In a 1000 A busbar elbow the protective conductor runs from one joint to the other round a right angle. It must carry 30 kA for 1 s from cold and bond to the housing on the way.

Datum: crossing of the centre lines; x out along either leg, y negative toward the inside of the turn. Both legs are alike.
- Housing: a flat aluminium face at y = −14, as far as x = 261, its corner rounded to 6 mm. The bar lies on it.
- Insulated stack: presses from y = −11, as far as x = 266.
- Joint: grips a blade 60 mm high and 3 mm thick, centred on y = −36.5, from x = 314 to 367. The blade slides in between contact plates.
- Bonding: M6 clinch studs at x = 140 and 225, at mid-height.
- Thin insulating film lies against the bar. It is polyester, which melts at about 255 °C.
- Surroundings reach about 105 °C at full load.
- Yearly need: 2,000.

The joint and the 3 mm gap in the stack both call for a 3 x 60 mm bar, so I keep that section from tip to tip and check the fault. With rounded edges it is 179 mm². In copper, 30,000 / 179 = 168 A/mm² for 1 s heats it from 20 to about 205 °C, which the film survives. At full load the bar starts from about 105 °C, and the same fault must be cleared within 0.6 s.

The bar is cut from strip and bent flatwise. Its corner has a 5 mm inside radius, which clears the housing's 6 mm corner. Outside the housing it must move 24 mm sideways before the joint grips it at x = 314. A 45° slope does this between 274 and 298 and leaves a straight lead into the joint. These bends have a 10 mm centre-line radius.

Edges are rounded by 1 mm so that they don't cut the film. Both faces of each tip are bevelled by 0.8 mm at 30°, to enter between the contact plates. The four 6 mm stud holes are drilled after bending, which keeps their places true to the corner. Tin keeps the contacts sound.

The part in OpenSCAD (millimetres):

```openscad
// Earth bar.

$fn = 96;
eps = 0.01;

BAR_H = 60;
BAR_T = 5;
PE_T = 3;
BAR_EDGE = 1;  // edges rounded so that they don't cut the film
LEAD_IN = 0.8;  // bevel on both faces of each tip
LEAD_ANGLE = 30;
FAN_R = 10;  // centre-line radius of the offset bends
CORNER_R = 5;  // inside every bar, so that the bars part in the corner and leave room for puckered film
TIP = 367;
TIP_PITCH = 18;
KNEE = 274;  // first knee and slope
SLOPE = 45;
FILM = 0.5;  // round each phase bar, but not this one: two layers of 0.25 polyester, class B
LINER_T = 0.5;
PHASES = 4;
PITCH = BAR_T + 2 * FILM;
STACK_W = PE_T + 2 * LINER_T + PHASES * PITCH;
STACK_Y = (PE_T - STACK_W) / 2;
L2_Y = PE_T + LINER_T + 1.5 * PITCH - STACK_W / 2;
TURN_R = CORNER_R + PE_T / 2;
TIP_Y = L2_Y - 2 * TIP_PITCH + (BAR_T - PE_T) / 2;  // the same gap as between phases
BOLT_D = 6;
STUD_X = [140, 225];

// Stations of the centre line are [point, normal], with the normal on the outside of the corner.
// A bend turns the normal between two angles; a negative r puts the centre on the normal's side.
function bend(centre, r, from, to) =
    let (steps = ceil(abs(to - from) * $fn / 360))
    [for (i = [0 : steps])
        let (a = from + (to - from) * i / steps, n = [cos(a), sin(a)])
        [centre + r * n, n]];

// One leg, from its tip to the last bend before the corner
function leg_line() =
    let (run = abs(TIP_Y - STACK_Y) / tan(SLOPE), t = FAN_R * tan(SLOPE / 2))
    concat(
        [[[-TIP, TIP_Y], [0, 1]]],
        bend([-KNEE - run - t, TIP_Y + FAN_R], -FAN_R, 90, 90 + SLOPE),
        bend([-KNEE + t, STACK_Y - FAN_R], FAN_R, 90 + SLOPE, 90)
    );

// The line of the bar, from x = -TIP round the corner to y = -TIP
function centre_line() =
    let (leg = leg_line(), c = STACK_Y - TURN_R)
    concat(
        leg,
        bend([c, c], TURN_R, 90, 0),
        [for (i = [len(leg) - 1 : -1 : 0])
            [for (v = leg[i]) [v[1], v[0]]]]
    );

function rounded_rectangle(w, h, r) =
    let (steps = ceil($fn / 4), corners = [[1, 1], [-1, 1], [-1, -1], [1, -1]])
    [for (q = [0 : 3], i = [0 : steps])
        let (a = 90 * (q + i / steps))
        [corners[q][0] * (w / 2 - r) + r * cos(a),
         corners[q][1] * (h / 2 - r) + r * sin(a)]];

module sweep(section, path) {
    m = len(section);
    last = len(path) - 1;
    polyhedron(
        points = [for (s = path, p = section)
            [s[0][0] + p[0] * s[1][0], s[0][1] + p[0] * s[1][1], p[1]]],
        faces = concat(
            [[for (j = [0 : m - 1]) j]],
            [for (i = [0 : last - 1], j = [0 : m - 1])
                let (
                    k = (j + 1) % m,
                    a = i * m + j,
                    b = (i + 1) * m + j,
                    c = (i + 1) * m + k,
                    d = i * m + k
                )
                for (triangle = [[a, b, c], [a, c, d]]) triangle],
            [[for (j = [m - 1 : -1 : 0]) last * m + j]]
        ),
        convexity = 6
    );
}

module both_legs() {
    children();
    rotate(180, [1, 1, 0]) children();
}

module tip_bevels() {
    face = PE_T / 2;
    run = LEAD_IN / tan(LEAD_ANGLE);
    translate([-TIP, TIP_Y, 0])
        for (side = [0, 1])
            mirror([0, side, 0])
                linear_extrude(2 * BAR_H, center = true)
                    polygon([
                        [-run, face - 2 * LEAD_IN],
                        [2 * run, face + LEAD_IN],
                        [-run, face + LEAD_IN]
                    ]);
}

// Right through the bar, at mid-height
module stud_holes() {
    for (x = STUD_X)
        translate([-x, STACK_Y, 0])
            rotate([90, 0, 0])
                cylinder(d = BOLT_D, h = PE_T + 2 * eps, center = true);
}

difference() {
    sweep(rounded_rectangle(PE_T, BAR_H, BAR_EDGE), centre_line());
    both_legs() {
        tip_bevels();
        stud_holes();
    }
}
```
